The front wheel of a small tracked robot runs on two ball bearings. A central screw clamps their inner rings, in a stack, against an aluminium housing. This part goes between the housing and the first bearing.

- Measured from the housing's face, the bearing starts at 1.5 mm. It is 17 x 26 x 5 mm; its inner ring is 19.9 mm across.
- The outer ring and a hub 31 mm across turn with the wheel, also from 1.5 mm outward. Nothing may rub on them.
- A 17 mm sleeve passes through the middle and stops 0.3 mm short of the housing.
- The screw clamps with up to 6 kN.
- The housing must not be dented, or the stack comes loose.
- 120 a year.

6 kN has to pass from a narrow bearing ring into soft aluminium. A ring turned from C45 bar and parted off to 1.5 mm does that.

Toward the bearing it has a land 19.8 mm across and 0.5 mm high, which touches only the inner ring. The rest is 28 mm across and 1 mm thick, so it stays 0.5 mm clear of everything that turns.

On the housing the full face measures 386 mm², an average of 16 MPa. The land alone, 78 mm², would press with 77 MPa. The thin rim can't carry its full share, so the true figure lies between. The 17.1 mm bore slips over the sleeve.

The part in build123d (millimetres):

```python
"""Idler foot. Spreads the clamping force over the housing's face."""

from dataclasses import dataclass
from build123d import *

IDLER_FOOT = 1.5
IDLER_LAND = 19.8
BEARINGS = {"6902": (15, 28, 7), "6803": (17, 26, 5), "F6804": (20, 32, 7), "71800": (10, 19, 5), "718/8": (8, 16, 4)}


def half_section(points):
    with BuildSketch(Plane.XZ) as section:
        with BuildLine():
            Polyline(*points, close=True)
        make_face()
    return Plane.XZ * section.sketch_local


@dataclass
class Turned:
    """A turned shape. From the station `start` on, each step is (diameter, station at which it ends) and a
    taper adds its last diameter; 0 inside is solid. Outer corners get a chamfer of `edge`. The piece's z = 0 lies at `start`."""
    start: float
    outside: list
    inside: list = ()
    edge: float = 0.4

    @property
    def length(self):
        return self.outside[-1][1] - self.start

    def z(self, station):
        return station - self.start

    def corners(self, steps):
        points, z = [], 0
        for d, end, *last in steps:
            points += [(d / 2, z), ((last or [d])[0] / 2, self.z(end))]
            z = self.z(end)
        return [p for p, before in zip(points, [None, *points]) if p != before]

    def outline(self):
        ring = [Vector(p) for p in self.corners(self.outside) + self.corners(self.inside or [(0, self.outside[-1][1])])[::-1]]
        points = []
        for a, b, c in zip(ring[-1:] + ring, ring, ring[1:] + ring[:1]):
            size = min(self.edge, 0.35 * (b - a).length, 0.35 * (c - b).length)
            come, go = (b - a).normalized(), (c - b).normalized()
            points += [b - come * size, b + go * size] if b.X > 0 and come.cross(go).Z > 0.9 and size > 0.6 * self.edge else [b]
        return [(p.X, p.Y) for p in points]

    def section(self):
        return half_section(self.outline())


IDLER_BORE_D, _, IDLER_BEARING_W = BEARINGS["6803"]
FOOT = Turned(0, [(28, IDLER_FOOT - 0.5), (IDLER_LAND, IDLER_FOOT)], [(IDLER_BORE_D + 0.1, IDLER_FOOT)], 0)

with BuildPart() as foot:
    revolve(FOOT.section())

result = foot.part
```
